- Closes a small drone's battery case for good, and makes sure the case enters its bay only one way round.
- Datum: under the middle of the case's front end; y runs along it.
- Tray: 17 × 51.5 mm, 0.8 mm walls, rim at z = 7.5. Four windows, 2.8 mm wide, at y = 3.6 and 49.0 in both sides, upper edges at z = 5.25.
- Bay above: roof at z = 11.1. It is filled at the upper +x corner by a 45° face, 1.5 mm along each side from (8.5, 10.8).
- Cell: top at z = 9.3, with springy foam over it that needs 0.7 mm. The cell swells with age and pushes up.
- Socket: 5.6 mm wide, y = 0.9 to 5.1, top at z = 6.1. It must stay down but keep 0.1 mm of play.
- Flame-safe if the cell fails.
- Quantity: 200,000 a year and spares.

The lid is a flame-retardant polypropylene moulding, snapped on so that no glue or screw is needed.

Its skin lies from z = 10.0 to 10.8, which leaves the foam its 0.7 mm. Skirts down to the tray's rim stiffen the long edges against the foam's push.

Four hooks, 6 mm long and 0.9 mm thick, reach 0.4 mm into the tray's windows. Going in they bend by that much: 1.5 × 0.9 × 0.4 / 4.8² = 2.3 % strain, once. On the side with the cut-off corner the sloping skin leaves only about 3.6 mm free, which makes it 4 %. Gaps in the lid's edge let the mould reach the barbs from above, so it needs no slides.

The upper +x corner is cut off by 1.9 mm along each side, 0.4 mm more than the bay fills. Turned round or upside down, the case shows a full corner there and stops.

Ribs at both ends place the lid between the tray's end walls. The front pair ends at z = 6.2, just over the socket.

The part in CadQuery (millimetres):

```python
"""Battery lid. Snaps into the tray by four hooks. Its skirts keep it from bowing over the pad, and its cut-off corner is the pack's key."""

import math
import cadquery as cq

SIDES = (1, -1)
RIB_DRAFT = 0.6
BELLY_Z = 10.0
TUB_WALL = 0.8
KEY = 1.9
RIB = 0.9
LEAD_IN = 0.3
CONTACT_Z = 15.4
PACK_W, PACK_L, PACK_H, PACK_WALL, TRAY_H = 17.0, 51.5, 10.8, 0.8, 7.5
FLOOR_Z = BELLY_Z + TUB_WALL
LID_CHAMFER = 0.4
HOOKS_Y = (3.6, 49.0)
HOOK_W = 2.4
HOOK_L = 6.0
HOOK_BARB = 0.4
BARB_H = 1.2
PACK_SOCKET, SOCKET_FLOAT = (5.6, 4.2, 3.0), 0.1


def side_view(corners, half_width):
    """An outline (y, z), drawn out to both sides."""
    return cq.Workplane("YZ").polyline(corners).close().extrude(half_width, both=True)


def end_view(corners, y0, y1):
    """An outline (x, z), drawn from y0 back to y1."""
    return cq.Workplane("XZ", origin=(0, y1, 0)).polyline(corners).close().extrude(y1 - y0)


def key_corner(x, z, legs):
    """The outline (x, z) that takes the corner at x, z off at 45 degrees, legs long on both its sides."""
    return [(x - legs - 1, z + 1), (x + 1, z - legs - 1), (x + 1, z + 1)]


CONTACT_H, LID_Z = CONTACT_Z - FLOOR_Z, PACK_H - PACK_WALL
CATCH_H = LID_Z - HOOK_L + BARB_H               # where the lid's barbs catch


def pack_half(wall, end):
    """The outer body, or the room inside a wall, from the seam between tray and lid to a height."""
    outline = cq.Sketch().rect(PACK_W - 2 * wall, PACK_L - 2 * wall).vertices().fillet(1.2 - wall)
    return (
        cq.Workplane("XY", origin=(0, PACK_L / 2, TRAY_H))
        .placeSketch(outline)
        .extrude(end - TRAY_H, taper=RIB_DRAFT)
    )


def lid_key(wall):
    return end_view(key_corner(PACK_W / 2, PACK_H, KEY + wall * math.sqrt(2)), -1, PACK_L + 1)


def lid_room():
    return pack_half(PACK_WALL, LID_Z).cut(lid_key(PACK_WALL))


def barb_windows():
    """The gaps in the lid's edge through which the mould reaches the barbs."""
    inner = PACK_W / 2 - PACK_WALL - 0.2
    downward = cq.Plane(origin=(0, 0, PACK_H), xDir=(1, 0, 0), normal=(0, 0, -1))  # its y runs toward -y
    return (
        cq.Workplane(downward)
        .pushPoints([(side * (inner + PACK_W) / 2, -y) for side in SIDES for y in HOOKS_Y])
        .rect(PACK_W - inner, HOOK_W + 2 * 0.4)
        .extrude(PACK_H - CATCH_H, taper=RIB_DRAFT)
    )


outer, tip = PACK_W / 2 - PACK_WALL - 0.1, LID_Z - HOOK_L
hook = [(outer - RIB - 0.1, LID_Z), (outer, LID_Z), (outer, CATCH_H), (outer + 0.1 + HOOK_BARB, CATCH_H), (outer + 0.1 + HOOK_BARB, CATCH_H - 0.3), (outer - 0.1, tip), (outer - RIB, tip)]
inside, socket_top = PACK_WALL + 0.05, CONTACT_H + PACK_SOCKET[2] / 2 + SOCKET_FLOAT
rib = [(inside / 2, LID_Z), (inside / 2, TRAY_H), (inside, TRAY_H), (inside, socket_top + 0.6), (inside + LEAD_IN, socket_top), (2.6, socket_top), (2.8, LID_Z)]

lid = pack_half(0, PACK_H).faces(">Z").edges().chamfer(LID_CHAMFER).cut(lid_room())
for y in HOOKS_Y:
    for side in SIDES:
        lid = lid.union(end_view([(side * x, z) for x, z in hook], y - HOOK_W / 2, y + HOOK_W / 2))
lid = lid.cut(lid_key(0)).cut(barb_windows())

# Ribs that place it between the tray's end walls; the front ones hold the socket down
for side in SIDES:
    lid = lid.union(side_view(rib, RIB / 2).translate((side * (PACK_SOCKET[0] - RIB) / 2, 0, 0)))
lid = lid.union(side_view([(PACK_L - y, z) for y, z in rib], RIB / 2))

result = lid
```
